- Closes the back of a cabinet with mains wiring; only a tool may open it. It also lets in cooling air.
- Opening: 560 mm wide, 470 mm high. Datum: the middle of its lower edge, in the frame's outer plane.
- Four blocks tapped M5 at ±268 mm, at heights 70 and 374, with seats 1.2 mm behind the plane. Their feet begin 13 mm behind it.
- Servo drives, the warmest devices, stand within 115 mm of the middle, up to 142 mm high, with their plugs 115 mm inside.
- A fan in another wall moves the air; its open ring is 114 mm outside and 42 mm inside.
- Two bought snap-in pulls for 88 × 46 mm holes in 1.2 mm sheet.
- A finger must not pass the air openings.
- 60 a year.

Mains behind the panel rule out a latch, so four M5 screws hold it to the blocks, through 5.5 mm holes. The pulls only help to lift it away, as it weighs about 2.5 kg. They sit near the top, 173 mm on each side of the middle.

It is a tray of 1.21 mm DC01 steel, laser-cut, folded and powder-coated, 556 × 468 mm. The thickness brings it flush on the blocks. The 12 mm rims stiffen it and end 1 mm short of the blocks' feet.

The screws don't earth it: the powder keeps their heads off the steel, so a loose mains wire could make the whole panel live. It therefore has an M5 × 10 weld stud on its inner face, midway between the pulls and 420 mm up. The stud is welded on before the powder and capped, so that its thread stays bare, and it ends within the rims. The wiring's designer is asked for a 2.5 mm² green-and-yellow lead from the stud to the cabinet's earth terminal, with a ring lug, toothed washer and nut. It is 1 m long, so that the panel can be set aside with its earth on.

Air should enter where the drives are hottest, so two groups of seven slots lie in front of them, between 41 and 127 mm up. Each slot is 92 × 7 mm, too narrow for a 12 mm test finger. Together they open 89 cm², as much as the fan's ring (π/4 × (114² − 42²) = 88 cm²), so the inlet doesn't throttle it.

CAD program (CadQuery, mm):

```python
"""Rear panel. Screwed on, as it covers the mains; cooling air enters in front of the drives.

The origin is the middle of the outer face, 234 mm above the brief's datum; y points up and z into the cabinet.
"""

import cadquery as cq

CLEAR = {3: 3.4, 4: 4.5, 5: 5.5, 6: 6.6, 8: 9}
PANEL_T = 1.21
WIDTH = 1000
BAR = 40
FRAME_Z = 90
TOP_Z = 720
STEP_WIDTH = 360
CABINET_WIDTH = WIDTH - STEP_WIDTH
BASE_TOP = FRAME_Z + 2 * BAR
TOP_RAIL = CABINET_WIDTH - 2 * BAR
PANEL_GAP = 2
PANEL_RIM = 12
MAIN_PANEL = (TOP_RAIL - 2 * PANEL_GAP, TOP_Z - 2 * BAR - BASE_TOP - PANEL_GAP)
PULL_HOLE = (88, 46)
PULL_DOWN = 50
PULL_X = 173
CATCH_HEIGHTS, BLOCK_SCREW_IN = (0.15, 0.8), 12  # shares of a panel's height
VENT_SLOT = (92, 7)
VENT_PITCH = 13
EARTH_STUD, EARTH_STUD_AT = (5, 10), (0, 186)  # M5 weld stud, midway between the pulls


def about(size, centre=0):
    return centre - size / 2, centre + size / 2


def fold(width, rim, t, span, plane):
    """A sheet bent up at both ends, with inside radius t, centred on the plane."""
    x = width / 2
    return (
        cq.Workplane(plane)
        .workplane(offset=-span / 2)
        .moveTo(-x, rim)
        .lineTo(-x, 2 * t)
        .tangentArcPoint((-x + 2 * t, 0), relative=False)
        .lineTo(x - 2 * t, 0)
        .tangentArcPoint((x, 2 * t), relative=False)
        .lineTo(x, rim)
        .lineTo(x - t, rim)
        .lineTo(x - t, 2 * t)
        .tangentArcPoint((x - 2 * t, t), relative=False)
        .lineTo(-x + 2 * t, t)
        .tangentArcPoint((-x + t, 2 * t), relative=False)
        .lineTo(-x + t, rim)
        .close()
        .extrude(span)
    )


def tray(w, h, t, ends, sides):
    """A sheet on z = 0 with flanges up at its ends in x and at its sides in y, and relieved corners."""
    return fold(w, ends, t, h - 6 * t, "XZ").union(fold(h, sides, t, w - 6 * t, "YZ"))


REAR_SCREWS = [(x, (share - 0.5) * MAIN_PANEL[1]) for x in about(TOP_RAIL - 2 * BLOCK_SCREW_IN) for share in CATCH_HEIGHTS]

pulls = (
    cq.Workplane("XY")
    .pushPoints([(x, MAIN_PANEL[1] / 2 - PULL_DOWN) for x in (-PULL_X, PULL_X)])
    .rect(*PULL_HOLE)
    .extrude(PANEL_T)
    .edges("|Z")
    .fillet(2)
)
screws = cq.Workplane("XY").pushPoints(REAR_SCREWS).circle(CLEAR[5] / 2).extrude(PANEL_T)
vents = (
    cq.Workplane("XY", origin=(0, -150, 0))
    .rarray(110, VENT_PITCH, 2, 7)
    .slot2D(*VENT_SLOT)
    .extrude(PANEL_T)
)

d, length = EARTH_STUD
stud = cq.Workplane("XY", origin=(*EARTH_STUD_AT, PANEL_T)).circle(d / 2).extrude(length)

result = (
    tray(*MAIN_PANEL, PANEL_T, PANEL_RIM, PANEL_RIM)
    .cut(pulls)
    .cut(screws)
    .cut(vents)
    .union(stud)  # takes the earth lead; its thread is kept free of powder
)
```
